- Carries 208 A from the last edge of a transformer's aluminium sheet winding to a cable lug. The winding is at about 180 °C; the lug must stay below 90 °C in 40 °C inlet air.
- Datum: coil axis, measured forward, and coil underside, measured up.
- Sheet edge: 10 to 266 mm high, front face 107.4 mm forward, in a duct 9.5 mm deep that also takes a 3.2 mm pad.
- Terminal board: from -65.7 to -27.7 mm, rear face 183.3 mm forward. Its groove, 31.6 mm wide, seats the lead 193 mm forward. M10 fixing at -49.7 mm, its bolt reaching back to 167.4 mm; M10 lug at -79.7 mm, facing forward.
- Steel clamp: top at -27 mm, front edge 111.2 mm forward. Keep 10 mm of air.
- A neutral bar crosses below, its top at -179.7 mm.
- The cable pulls down with 300 N, 13.5 mm ahead of the lug's seat.
- 6,000 yearly, three per product.

The lug's temperature shapes this bar. A direct way from coil to lug is about 86 mm forward and 80 mm down, too short to shed the winding's heat. So the bar drops past the clamp, turns back up in a loop behind the board, and arches over it to the lug. That puts about 430 mm in the inlet air; I estimate 70 to 77 °C at the lug, still to be tested.

It is one aluminium 1350 bar, 30 x 6.35 mm: 208 A / 190 mm² = 1.1 A/mm². It welds to the sheet, and with its pad fills the duct. A 45° joggle under the coil takes it 12.5 mm ahead of the clamp's edge; the slant itself passes that edge at 11.5 mm. The loop ends 12 mm above the neutral bar.

The terminal end has two 11 mm holes and is tinned for its bolted joint. The cable bends it by 300 N x 16.7 mm / 128 mm³ = 39 MPa at a holed section, modest for half-hard bar.

CAD program (CadQuery, mm):

```python
"""Finish lead. Welded along the last edge of the secondary's sheet; beyond its cooling loop, its end is terminal X1, X2 or X3.
Forward is -y. The paths run from the coil axis (y) and from the ground under the transformer's feet (z), where the coil's underside is at 382.7.
Origin of the result: the middle of the terminal's lower end, on its back; the coil axis is then at y = 193, the coil's underside at z = 94.7."""

from math import radians, sqrt, tan
import cadquery as cq

SHEET = 1.52  # 16 gauge
FOOT_H = 76
PAN_Z = FOOT_H + SHEET  # the floor inside
LEG_W = 85
STACK = 120
WINDOW_H = 332
LAMINATE = 3.18  # 1/8 in glass polyester
CLEAR = {6: 6.6, 8: 9, 10: 11, 12: 13.5}  # holes for bolts
PAD_T = 10
STAND_H = 180
CLAMP_H = LEG_W + LAMINATE
STAND_Z = PAN_Z + PAD_T
CLAMP_Z = STAND_Z + STAND_H
WINDOW_Z = CLAMP_Z + CLAMP_H  # top of the lower yoke
YOKE_GAP = 2  # over the upper blocks: the yoke seats on the legs, and the tie rods draw the clamps down to the coils
BLOCK_H = 27
COIL_Z, COIL_H = WINDOW_Z + BLOCK_H, WINDOW_H - YOKE_GAP - 2 * BLOCK_H
END_MARGIN = 10  # collars beyond the conductor: 19 of creepage from primary to secondary
WINDING_Z, WINDING_H = COIL_Z + END_MARGIN, COIL_H - 2 * END_MARGIN
WINDING_TOP = WINDING_Z + WINDING_H
BAR_W, BAR_T, BAR_R = 30, 6.35, 10  # secondary leads and neutral, 1.1 A/mm2
DUCT = BAR_T + LAMINATE
WEDGE_T = 6.35
TUBE_PLAY = 1
TUBE_R = 3
TUBE_STICK_D, CORNER_STICK_D = DUCT, 11.11  # 3/8 and 7/16 in
LAYERS = [
    ("tube", 2, None),
    ("inner secondary", 10, TUBE_STICK_D),  # turns 1 to 15 of the sheet
    ("outer secondary", 10, CORNER_STICK_D),  # turns 16 to 30
    ("barrier", 1.5, CORNER_STICK_D),
    ("inner primary", 11, None),  # turns 1 to 66 of the wire, in two layers
    ("outer primary", 11, CORNER_STICK_D),  # turns 67 to 126, in two more
    ("band", 0.5, None),  # glass tape, half lapped, over all the turns and onto both collars
]


def coil_build():
    """The rounds (x, y, radius) over which each layer lies in one quarter of the coil, from its side to its front: outside."""
    rounds, outside = [(LEG_W / 2 + TUBE_PLAY - TUBE_R, STACK / 2 + WEDGE_T - TUBE_R, TUBE_R)], {}
    for layer, build, stick in LAYERS:
        if stick:
            x, y, r = rounds[-1]
            rounds = [*rounds, (x + sqrt((stick - DUCT) * (2 * r + DUCT)), y + r + DUCT - stick / 2, stick / 2)]
        outside[layer] = rounds = [(x, y, r + build) for x, y, r in rounds]
    return outside


OUTER_ROUNDS = coil_build()
TERMINAL_Y = -193  # back of the terminals
BAR_END_Z = 288
LUG_Z, FIXING_Z = BAR_END_Z + 15, BAR_END_Z + 45  # bar end 30, DIN 43673
LOOP_Z = 215  # its underside
JOGGLE_Z, JOGGLE_ANGLE = COIL_Z - 7, 45  # under the coil it steps forward, past the clamp
LINK_Y = -130  # back of the neutral link, which passes under the loops
BOARD_H = 38
BOARD_Z = FIXING_Z - 16

FINISH_LEAD_Y = -max(y + r for _, y, r in OUTER_ROUNDS["outer secondary"])
ARCH_Z = BOARD_Z + BOARD_H + BAR_R  # all X terminals arch over the board
LOOP_BACK_Y, LOOP_FRONT_Y = LINK_Y + BAR_T, LINK_Y - 2 * BAR_R - BAR_T
LOOP_TURN_Y, LOOP_TURN_Z = LINK_Y - BAR_R, LOOP_Z + BAR_T + BAR_R  # a half turn about this point joins the two paths of a finish lead
FINISH_LEAD_PATH = [(TERMINAL_Y, BAR_END_Z), (TERMINAL_Y, ARCH_Z), (LOOP_FRONT_Y, ARCH_Z), (LOOP_FRONT_Y, LOOP_TURN_Z)]
JOGGLE = FINISH_LEAD_Y - LOOP_BACK_Y
JOGGLE_FOOT_Z = JOGGLE_Z - JOGGLE / tan(radians(JOGGLE_ANGLE))
FINISH_RISER_PATH = [(LOOP_BACK_Y, LOOP_TURN_Z), (LOOP_BACK_Y, JOGGLE_FOOT_Z), (FINISH_LEAD_Y, JOGGLE_Z), (FINISH_LEAD_Y, WINDING_TOP)]
BAR_END_HOLES = [(LUG_Z, CLEAR[10]), (FIXING_Z, CLEAR[10])]


def bent_bar(path, t=BAR_T, r=BAR_R):
    """Bar t thick, bent to the inside radius r. The metal lies to the left of path (y, z)."""
    points = [cq.Vector(*p) for p in path]
    ways = [(b - a).normalized() for a, b in zip(points, points[1:])]
    lefts = [cq.Vector(-w.y, w.x) for w in ways]
    across = [p + (a + b) * (t / (1 + a.dot(b))) for p, a, b in zip(points, lefts[:1] + lefts, lefts + lefts[-1:])]
    bar = cq.Workplane("YZ").polyline([*points, *reversed(across)]).close().extrude(BAR_W / 2, both=True)
    for k in range(1, len(points) - 1):
        inner, outer = (across[k], points[k]) if ways[k - 1].cross(ways[k]).z > 0 else (points[k], across[k])
        for corner, radius in ((inner, r), (outer, r + t)):
            bar = bar.edges(cq.selectors.NearestToPointSelector((0, corner.x, corner.y))).fillet(radius)
    return bar


terminal = bent_bar(FINISH_LEAD_PATH)
for z, d in BAR_END_HOLES:
    terminal = terminal.cut(cq.Workplane("XZ", origin=(0, TERMINAL_Y, z)).circle(d / 2).extrude(BAR_T))

loop = (
    cq.Workplane("YZ")
    .moveTo(LOOP_FRONT_Y, LOOP_TURN_Z)
    .threePointArc((LOOP_TURN_Y, LOOP_Z), (LOOP_BACK_Y, LOOP_TURN_Z))
    .lineTo(LOOP_BACK_Y - BAR_T, LOOP_TURN_Z)
    .threePointArc((LOOP_TURN_Y, LOOP_Z + BAR_T), (LOOP_FRONT_Y + BAR_T, LOOP_TURN_Z))
    .close()
    .extrude(BAR_W / 2, both=True)
)

bar = terminal.union(loop).union(bent_bar(FINISH_RISER_PATH))

result = bar.translate((0, -TERMINAL_Y, -BAR_END_Z))
```
